A small gearmotor turns a camera head by a pinion that walks round a fixed gear. This part carries the motor. Datum: the pan axis, x toward the pinion, and heights above the hub's floor.

- Motor: 16 mm across, face at 18 mm, shaft pointing down at x = 22.2. It has a 6 mm pilot and two M2 threads, 5.5 mm either side in y.
- Pinion: 11.4 mm across at most, reaching up to 14.7 mm.
- Fixed gear: radius 17.7, between 5.5 and 10.5 mm.
- Below lies a plate with the pinion's second bearing; its top is at 4.5 mm. The same screws and dowels hold both parts.
- Floor: M3 threads at (26, ±12.5); 3 mm dowels at (20.5, ±17.5), standing 10 mm high.
- The hub's wall is at radius 34.5.
- Tooth load: 93 N.
- Dry gas. 300 a year.

The motor has to stand over its own pinion, so the bracket is a bridge: a 3 mm top plate on two legs, milled from one piece of 6061-T6.

The legs are 13 mm wide and 10.5 mm tall, with a 17 mm gap between them. The pinion turns there with 2.8 mm to spare each side. The inner edge stays at x = 17.3, which keeps the legs' corners about 1.5 mm outside the fixed gear. The back follows a radius of 33.5 mm, 1 mm inside the hub's wall.

The top plate locates the motor by its pilot. Its two M2 screws are sunk from below, because the pinion's end comes within 0.3 mm of that face. The dowels enter the legs by 5.5 mm and keep the tooth mesh when the 93 N pushes sideways. The M3 heads sit 4 mm deep in the legs.

The model, in build123d:

```python
"""Pan bracket. Carries the motor, and stands astride the pinion. Its z runs down the pan axis; the hub's floor lies at z = 126."""

from build123d import *

CLEAR = {2: 2.4, 2.5: 2.9, 3: 3.4, 4: 4.5, 5: 5.5}
LEAD = 0.5
SMALL_PILOT = 6
SMALL_SCREW_R = 5.5
SMALL_SINK = 1.1
PAN_MODULE = 0.6
PAN_TEETH = 57
PAN_PINION_TEETH = 17
PAN_CENTRES = PAN_MODULE * (PAN_TEETH + PAN_PINION_TEETH) / 2
PAN_MOTOR_U = 108
PAN_PLATE_T = 3
JOURNAL_U = 121.5
BRIDGE_X, BRIDGE_Y, BRIDGE_R, BRIDGE_GAP = 17.3, 21.5, 33.5, 17
PAN_LEGS, PAN_PINS = ([(x, way * y) for way in (-1, 1)] for x, y in ((26, 12.5), (20.5, 17.5)))
PAN_LEG_SEAT = 4
DOWN = (Align.CENTER, Align.CENTER, Align.MAX)
UP = (Align.CENTER, Align.CENTER, Align.MIN)


def hole(d, depth):
    Cylinder(d / 2, depth, align=DOWN, mode=Mode.SUBTRACT)


def mouth(d, size=LEAD):
    """The lead-in chamfer of a bore, or a countersink."""
    Cone(d / 2, d / 2 + size, size, align=DOWN, mode=Mode.SUBTRACT)


def bridge_outline(u):
    """Shared by the bracket and the plate below it, with the holes for their screws and dowels; the pan axis is their z axis."""
    with BuildSketch(Plane.XY.offset(u)) as sketch:
        Circle(BRIDGE_R)
        with Locations((BRIDGE_X, 0)):
            Rectangle(BRIDGE_R, 2 * BRIDGE_Y, align=(Align.MIN, Align.CENTER), mode=Mode.INTERSECT)
        fillet(sketch.vertices(), 2)
        for places, d in ((PAN_LEGS, CLEAR[3]), (PAN_PINS, 3.02)):
            with Locations(places):
                Circle(d / 2, mode=Mode.SUBTRACT)
    return sketch.sketch


with BuildPart() as part:
    extrude(bridge_outline(PAN_MOTOR_U), JOURNAL_U - PAN_MOTOR_U, dir=(0, 0, 1))
    with Locations((PAN_CENTRES, 0, PAN_MOTOR_U + PAN_PLATE_T)):
        Box(BRIDGE_R, BRIDGE_GAP, 20, align=UP, mode=Mode.SUBTRACT)
        hole(SMALL_PILOT, PAN_PLATE_T)
        with Locations([(0, way * SMALL_SCREW_R) for way in (-1, 1)]):
            hole(CLEAR[2], PAN_PLATE_T)
            mouth(CLEAR[2], SMALL_SINK)
    with Locations([Pos(x, y, PAN_MOTOR_U) * Rot(180, 0, 0) for x, y in PAN_LEGS]):
        hole(6, PAN_LEG_SEAT)

result = part.part
```
